- Product: a hand-launched electric glider of 750 g, pushed from behind the wing. One propeller each, 5,000 a year.
- Datum: the shaft's axis, at the seat for the hub.
- Seat: a flat hexagonal face, 10 mm across flats.
- Stud: M5, 18.5 mm long from the seat; it must also take a 1 mm washer and a lock nut of about 6 mm.
- Room: the tail boom passes 80 mm from the axis. Keep at least 8 mm clear.
- Motor: 0.07 N m steady, 0.1 N m peak; about 17,000 rpm in flight, 21,600 rpm unloaded.
- Flight speed: up to 20 m/s, with thrust still available.
- Use: outdoors, grass and grit.

The boom limits the radius, so I take a diameter of 140 mm, which leaves 10 mm. Two blades suit the small torque. With a pitch of 140 mm the propeller advances 17,000 / 60 × 0.14 = 40 m/s, so it still pushes at 20 m/s.

Glass-filled nylon, injection moulded, is stiff and strong enough for thin blades. They taper from 3 mm thick at the hub to 1.2 mm at the tip and are widest, 13 mm across the disc, at mid-radius. Inside about 25 mm radius the blade angle stays at 42°.

A blade weighs about 1.9 g, with its centre near 33 mm. At 17,000 rpm it pulls with some 200 N, or about 11 MPa at the root, and about 17 MPa if the motor ever reaches its unloaded speed.

The hub is 12 mm across and 8 mm long, which leaves enough stud for washer and nut. Plastic enters on the axis, so both blades fill alike; drilling the 5.1 mm bore removes the sprue.

The part in CadQuery (millimetres):

```python
"""Propeller. The origin is the middle of the hub, 4 mm aft of the seat; z points aft along the shaft."""

import math
import cadquery as cq

PROP_D, PROP_PITCH, PROP_HUB_D, PROP_HUB_H, PROP_BORE = 140, 140, 12, 8, 5.1
BLADE = ((4.5, 5, 3), (10, 6.5, 3), (17, 9, 2.8), (25, 11.5, 2.4), (35, 13, 2), (45, 13, 1.8), (54, 11.5, 1.6), (61, 9, 1.5), (66, 6.5, 1.4), (69, 4, 1.3), (PROP_D / 2, 2, 1.2))
BLADE_STEEPEST = 42


def tan(degrees):
    return math.tan(math.radians(degrees))


def polar(length, degrees):
    return length * math.cos(math.radians(degrees)), length * math.sin(math.radians(degrees))


def blade_slope(radius):
    return min(PROP_PITCH / (2 * math.pi * abs(radius)), tan(BLADE_STEEPEST))


def blade_section(radius, width, thick):
    """A cambered section on the helix of the pitch; the leading edge is at -y, and the air leaves toward +z."""
    slope, points = blade_slope(radius), []
    for k in range(16):
        u, v = polar(1, 22.5 * (k + 3))
        depth = thick * math.hypot(1, slope) / 2
        full = math.copysign(abs(round(v, 6)) ** 0.65, v)
        points.append(cq.Vector(radius, u * width / 2, u * width / 2 * slope + depth * full * (1 - 0.1 * u) - 0.4 * depth * v * v))
    return cq.Wire.assembleEdges([cq.Edge.makeSpline(points, periodic=True, parameters=list(range(17)))])


bored = True

blade, r, half = cq.Solid.makeLoft([blade_section(*row) for row in BLADE]), PROP_HUB_D / 2, PROP_HUB_H / 2
propeller = (
    cq.Workplane("YZ")
    .polyline([(0, -half), (r - 0.1, -half), (r, 0), (r - 0.1, half), (0, half)])
    .close()
    .revolve(360, (0, 0, 0), (0, 1, 0))
    .union(cq.Workplane(obj=blade))
    .union(cq.Workplane(obj=blade).rotate((0, 0, 0), (0, 0, 1), 180))
)
if bored:
    propeller = propeller.cut(cq.Workplane("XY").circle(PROP_BORE / 2).extrude(PROP_HUB_H, both=True))

result = propeller
```
